This part joins the shoulder joint of a 12 kg robot arm to its elbow joint, and the wiring runs inside it. Take z = 0 at the shoulder port's face. The elbow port's face is at z = 371 mm on the same axis, looking back.

- Shoulder port: Ø150 outside, bore Ø132, 14 mm deep. Twenty radial M5 × 12 screws stand 5.55 mm behind the face, the first at 9°, with their heads seated at radius 69.6 mm.
- Elbow port: Ø116 outside, bore Ø103, 11 mm deep. Twenty radial M4 × 8 screws stand 4.6 mm behind the face, the first at 9°, seated at radius 53.5 mm.
- Each port has an open slot for a Ø4 dowel at 0°, and a floor that takes a 1.5 mm O-ring.

Bending reaches 430 Nm. A plug of 22.2 × 11.4 mm is pulled through. The forearm swings past, so stay within Ø160. Splashed coolant; 1,000 a year.

A closed tube is equally stiff against bending in every direction, and it hides the wires. I cast it hollow in A356, heat treated to T6. The inside widens behind each mouth, so a sand core forms it and the casting is poured in a gravity die. Only the ends are machined.

The outside runs from Ø150 through a Ø112 waist to Ø116. With a 4.5 mm wall, the waist has a section modulus of 39,300 mm³, so even the full 430 Nm gives only 11 MPa.

Towards the ends the wall thickens to 17 mm and 14.5 mm where the link bears on the ports, so each end needs its own feeder in the die. In the spigots it is about 8 mm, which gives the M5 screws 8 mm of thread. The spigots are Ø131.9 and Ø102.9, for 0.1 mm of play. Each is 0.1 mm shorter than its port, so the link bears on its shoulder and not on the port's floor. A rebate at each tip holds the O-ring, and a reamed hole takes the dowel. The O-rings alone don't keep coolant out: all forty screw holes run through to the wires, between the link's shoulders and the O-rings. I therefore specify the M5 and M4 screws with a sealing patch all round the thread. The patch drags in the hole, so its running torque is added to the tightening torque, and a screw that has been taken out is replaced by a new one. The smaller mouth is still Ø87, ample for the plug.

The model, in build123d:

```python
"""Upper link."""

import math
from functools import cache
from types import SimpleNamespace
from build123d import *

UPPER_ARM = 557
SEAM_GAP = 0.5  # between a housing's end and the port that its output turns
SPIGOT_LEAD = 0.4
SPIGOT_SLIP = 0.04
PRESS = 0.02
CIRCLE = 12  # screws in each circle of a gear
HEAD_PLAY = 0.4
DOWEL_SEAT = 4.5
RIM_LIP = 0.8
LIP_SUNK = 0.4
SEAM_REBATE = (2, 1.15)
CAM_PILOT = 3
BEARING_WIDTH = 7
BEARING_SHOULDER = 1.5
STATOR_TOP = 15
CAN_TOP = 26
WEB_FOOT = 5.1
WEB_TOP = 10
MOUNT_HEIGHT = 16.5
POST_LAND = 4
BEARING_LIP = (1.2, 0.8)  # under the bearing of the cable tube: width and thickness
RING_THICK = 4
TRACK_WIDTH = 5
TUBE_STEP = 0.5
BOARD_THICK = 1.6
MAIN_PLUG, WRIST_PLUG, TOOL_PLUG, LARGE_MOTOR_PLUG, MEDIUM_MOTOR_PLUG, SMALL_MOTOR_PLUG = (SimpleNamespace(pitch=p, rows=n, high=h, amps=a) for p, n, h, a in (
    (4.2, 5, 19.5, 13), (2.5, 5, 14, 8), (2.5, 3, 14, 8), (5.7, 4, 25, 23), (4.2, 4, 19.5, 13), (2.5, 4, 14, 8)))
METRIC = {d: SimpleNamespace(pitch=p, head=h, key=k, clear=c, sunk=s) for d, p, h, k, c, s in (
    (2.5, 0.45, 4.5, 2, 2.9, 5), (3, 0.5, 5.5, 2.5, 3.4, 6), (4, 0.7, 7, 3, 4.5, 7.5), (5, 0.8, 8.5, 4, 5.5, 9.5), (6, 1, 10, 5, 6.6, 11))}
LOW_HEAD = {4: SimpleNamespace(high=2.8, key=2.5), 5: SimpleNamespace(high=3.5, key=3)}  # DIN 7984


class Size(SimpleNamespace):
    """A joint size. Its frame: z along the axis from output to cap, x out of the side port, the origin where they cross."""

    __hash__ = object.__hash__

    def __init__(self, **sizes):
        super().__init__(**sizes)
        self.end = SEAM_GAP - self.out
        self.slope = math.tan(math.radians(self.slant))
        self.seam_top = self.seam + self.slope * self.r
        self.rim_r = self.r - self.band
        self.lip_r = self.r - LIP_SUNK
        self.rim = RIM_LIP + self.band_width
        self.rim_screw_at = RIM_LIP + self.band_width / 2
        self.rim_bore = METRIC[self.rim_screw[0]].head + HEAD_PLAY
        self.rim_seat = LOW_HEAD[self.rim_screw[0]].high + self.head_sunk
        self.seam_ring = self.spigot - 2 * SEAM_REBATE[0]
        self.flange_face = -self.out - self.depth
        self.gear_face = 3 - self.out
        self.tube_foot = self.gear_face - 7
        self.tube_seat = self.tube[0] - TUBE_STEP
        self.flange_hole = self.tube[1] - 1
        self.ring_face = self.gear_face + self.spline_width
        self.hat_face = self.ring_face + self.ring_width
        self.shield_face = self.hat_face + self.hat_thick
        self.can_face = self.shield_face + self.plate
        self.shoulder = self.can_face + self.plate
        self.cam_face = self.gear_face + 3
        self.shaft_face = self.cam_face + self.cam_width - CAM_PILOT
        self.seal_track = self.front[0] + 2 * BEARING_SHOULDER
        self.front_bearing_at = self.shield_face + 2
        self.rotor_face = self.front_bearing_at + BEARING_WIDTH
        self.stator_face = self.rotor_face + 2
        self.core_top = STATOR_TOP - self.end_turn
        self.leads_floor = self.stator_d / 2 - 3.5
        self.brake_top = CAN_TOP + self.brake_height
        self.motor_ring_at = self.brake_top + 0.5
        self.shaft_end = self.motor_ring_at + RING_THICK
        self.motor_track_r = (self.track_d - TRACK_WIDTH) / 2
        self.web_foot = self.brake_top + WEB_FOOT
        self.tube_bearing_at = self.web_foot + BEARING_LIP[1]
        self.web_top = self.brake_top + WEB_TOP
        self.output_ring_at = self.web_top + 0.3
        self.output_track_r = (self.output_track_d - TRACK_WIDTH) / 2
        self.tube_top = self.web_top + RING_THICK
        self.channel = round(self.pillar_r / math.sqrt(2) - POST_LAND)
        self.board_at = self.brake_top + MOUNT_HEIGHT
        self.board_top = self.board_at + BOARD_THICK
        self.boss_foot = self.board_top + self.long_standoff
        self.cap_seat = self.boss_foot + 2.5


LARGE = Size(
    name="Large", r=75, belly=78, taper=8, out=87, port=108, seam=61, slant=22, top=111, crown=6, top_half=64.5, panel_half=48.5,
    band_width=9.5, band=1.7,  # the band covers the heads of the rim screws
    wall=6, blend_wall=9, spigot=132, link_slip=0.1, depth=14, rim_screw=(5, 12), rim_screws=20, head_sunk=0.2, seam_dowel=(4, 10), ledge=10, opening=120, tab_width=4,
    gear=32, ratio=120, gear_d=142, spline_d=110, flex_d=82, spline_width=20, ring_width=21, hat_thick=3, cam_width=14, outer_circle=132, inner_circle=100,
    gear_screw=(5, 40), output_screw=(5, 40), cam_screw=(4, 16), cam_circle=46, brake_screw=(4, 35), plate=4, spline_ring=87, brim_ring=118,
    stator_d=104, stator_bore=63, end_turn=7, can_d=112, leads_slot=14, front=(45, 58, "6809"), rear=(35, 47, "6807"), seal_d=54,
    spring_thick=0.5, spring_waves=5, preload=190, plug_way=0,
    shaft_head=56, rotor_seat=38, brake_seat=33, ring_seat=31, shaft_bore=27, tube=(25, 21), tube_seal=32, tube_bearing=(30, 37, "6706"), output_seal=130,
    brake_d=96, brake_height=22, brake_r=42, track_d=58, output_track_d=44, pillar_r=48, long_standoff=35, heat_pad=(48, 20), board_r=58, board_flat=52, board_hole=22,
    plugs=dict(port=(MAIN_PLUG, (36, 15)), tube=(MAIN_PLUG, (-27, 0)), motor=(LARGE_MOTOR_PLUG, (31, -13))), riser=58, wire=3.4, motor_wire=3.8,
    rated=280, peak=430, motor="1250 W, 3.3 Nm at 23 A rated, 6 Nm peak", brake_nm=5, brake_watts=15,
    grams=dict(flexspline=330, spline=640, outer=980, inner=700, cam=400, stator=900, winding=520, rotor=380, brake=690, disc=25, hub=45))
MEDIUM = Size(
    name="Medium", r=58, belly=60.5, taper=4.5, out=70, port=78, seam=50, slant=23, top=94, crown=5, top_half=51, panel_half=39,
    band_width=7.6, band=1.3,  # the band covers the heads of the rim screws
    wall=5, blend_wall=None, spigot=103, link_slip=0.1, depth=11, rim_screw=(4, 8), rim_screws=20, head_sunk=0.4, seam_dowel=(4, 8), ledge=9, opening=92, tab_width=3.4,
    gear=25, ratio=100, gear_d=110, spline_d=85, flex_d=63, spline_width=16, ring_width=18, hat_thick=3, cam_width=11, outer_circle=102, inner_circle=77,
    gear_screw=(4, 35), output_screw=(4, 30), cam_screw=(3, 12), cam_circle=36, brake_screw=(3, 30), plate=3, spline_ring=67, brim_ring=91,
    stator_d=80, stator_bore=49, end_turn=5, can_d=87, leads_slot=10, front=(35, 47, "6807"), rear=(30, 42, "6806"), seal_d=44,
    spring_thick=0.6, spring_waves=4, preload=195, plug_way=26,  # the supply plug, 22.2 x 9.6 and 11.4 over its latch, passes the mount in this notch
    shaft_head=44, rotor_seat=33, brake_seat=28, ring_seat=25, shaft_bore=21.5, tube=(20, 16), tube_seal=26, tube_bearing=(25, 32, "6705"), output_seal=100,
    brake_d=74, brake_height=17, brake_r=32, track_d=50, output_track_d=39, pillar_r=38, long_standoff=25, heat_pad=(36, 16), board_r=46, board_flat=36.5, board_hole=17,
    plugs=dict(port=(MAIN_PLUG, (28.5, 10)), tube=(WRIST_PLUG, (-22, 0)), motor=(MEDIUM_MOTOR_PLUG, (22, -11.5))), riser=45.3, wire=2, motor_wire=2.8,
    rated=140, peak=204, motor="750 W, 1.9 Nm at 14 A rated, 3 Nm peak", brake_nm=2.8, brake_watts=11,
    grams=dict(flexspline=170, spline=290, outer=460, inner=330, cam=180, stator=400, winding=240, rotor=170, brake=340, disc=10, hub=25))
UPPER_LINK = UPPER_ARM - LARGE.port - MEDIUM.port
UPPER_RADII = (LARGE.r, 64, 56.5, MEDIUM.r)
LINK_WALL, SPIGOT_WALL, SPIGOT_SHORT = 4.5, 8, 0.1  # a link bears on its shoulder
DOWN = (Align.CENTER, Align.CENTER, Align.MAX)


def polar(r, angle, z=0):
    return Vector(r * math.cos(math.radians(angle)), r * math.sin(math.radians(angle)), z)


def circle_angles(count=CIRCLE, start=0):
    return [start + k * 360 / count for k in range(count)]


def chamfered(corners):
    """An outline of (radius, height) corners; a third number breaks that corner."""
    points = []
    for before, corner, after in zip([corners[-1], *corners], corners, [*corners[1:], corners[0]]):
        here = Vector(corner[:2])
        ends = [here + (Vector(other[:2]) - here).normalized() * corner[2] for other in (before, after)] if len(corner) > 2 else [here]
        points += [(p.X, p.Y) for p in ends]
    return points


def turned(corners):
    """The solid of revolution about Z of such an outline."""
    with BuildPart(mode=Mode.PRIVATE) as part:
        with BuildSketch(Plane.XZ):
            with BuildLine():
                Polyline(chamfered(corners), close=True)
            make_face()
        revolve(axis=Axis.Z)
    return part.part


def radial_spots(r, angles, back):
    """In a port's frame, that far behind its face, each with its z outward."""
    return [Plane(polar(r, a, -back), (0, 0, 1), polar(1, a)).location for a in angles]


def rim_spots(j, r):
    return radial_spots(r, circle_angles(j.rim_screws, 180 / j.rim_screws), j.rim_screw_at)


def dowel_spot(j, r):
    return radial_spots(r, [0], j.rim_screw_at)[0]


def dowel_hole(j):
    """In a spigot, reamed."""
    return dowel_spot(j, j.spigot / 2) * Solid.make_cylinder((j.seam_dowel[0] - PRESS) / 2, DOWEL_SEAT + 1, Plane.XY.offset(-DOWEL_SEAT))


def spigot_corners(j, face, tip, slip=SPIGOT_SLIP):
    """A spigot's end and the rebate for its O-ring; face: the height of the port's face."""
    r, floor = (j.spigot - slip) / 2, face - j.depth + SEAM_REBATE[1]
    return [(j.seam_ring / 2, tip), (j.seam_ring / 2, floor), (r, floor, SPIGOT_LEAD)]


def link_side(length, radii, wall=0):
    """A link's waist, from its far end back: an arc through three radii, and a tangent arc on to a fourth."""
    rows = [(r - wall, length * k / (len(radii) - 1), 0) for k, r in enumerate(radii)][::-1]
    waist = Edge.make_three_point_arc(*rows[:3])
    return Wire([waist, *(Edge.make_tangent_arc(rows[2], waist % 1, row) for row in rows[3:])])


def link_skin(length, radii):
    with BuildPart(mode=Mode.PRIVATE) as part:
        with BuildSketch(Plane.XZ):
            with BuildLine():
                side = link_side(length, radii)
                add(side)
                Polyline(side @ 1, (0, 0), (0, length), side @ 0)
            make_face()
        revolve(axis=Axis.Z)
    return part.part


def link_room(length, radii, first, second, past=0):
    """The cored inside of a link: an even wall that thickens toward each spigot."""
    a, b = first.spigot / 2 - SPIGOT_WALL, second.spigot / 2 - SPIGOT_WALL
    z0, z1 = SPIGOT_SHORT - first.depth - past, length + second.depth - SPIGOT_SHORT + past
    with BuildPart(mode=Mode.PRIVATE) as part:
        with BuildSketch(Plane.XZ):
            with BuildLine():
                wall = link_side(length, radii, LINK_WALL).trim(0.08, 0.92)
                add(wall)
                Polyline(wall @ 1, (a, 4), (a, z0), (0, z0), (0, z1), (b, z1), (b, length - 4), wall @ 0)
            make_face()
        revolve(axis=Axis.Z)
    return part.part


def link_ends(length):
    """The ports that take a link, in the link's frame."""
    return Plane.XY, Plane((0, 0, length), (1, 0, 0), (0, 0, -1))


@cache
def make_link(length, radii, first, second):
    with BuildPart() as part:
        add(link_skin(length, radii))
        for plane, j in zip(link_ends(length), (first, second)):
            tip = SPIGOT_SHORT - j.depth
            add(plane * turned([(0, 0), (0, tip), *spigot_corners(j, 0, tip, j.link_slip), ((j.spigot - j.link_slip) / 2, 0)]))
        add(link_room(length, radii, first, second), mode=Mode.SUBTRACT)
        for plane, j in zip(link_ends(length), (first, second)):
            with Locations([plane * spot for spot in rim_spots(j, j.spigot / 2)]):
                Cylinder(j.rim_screw[0] / 2, SPIGOT_WALL + 0.5, align=DOWN, mode=Mode.SUBTRACT)  # right through: the patch on the screw's thread seals it
            add(plane * dowel_hole(j), mode=Mode.SUBTRACT)
    return part.part


result = make_link(UPPER_LINK, UPPER_RADII, LARGE, MEDIUM)
```
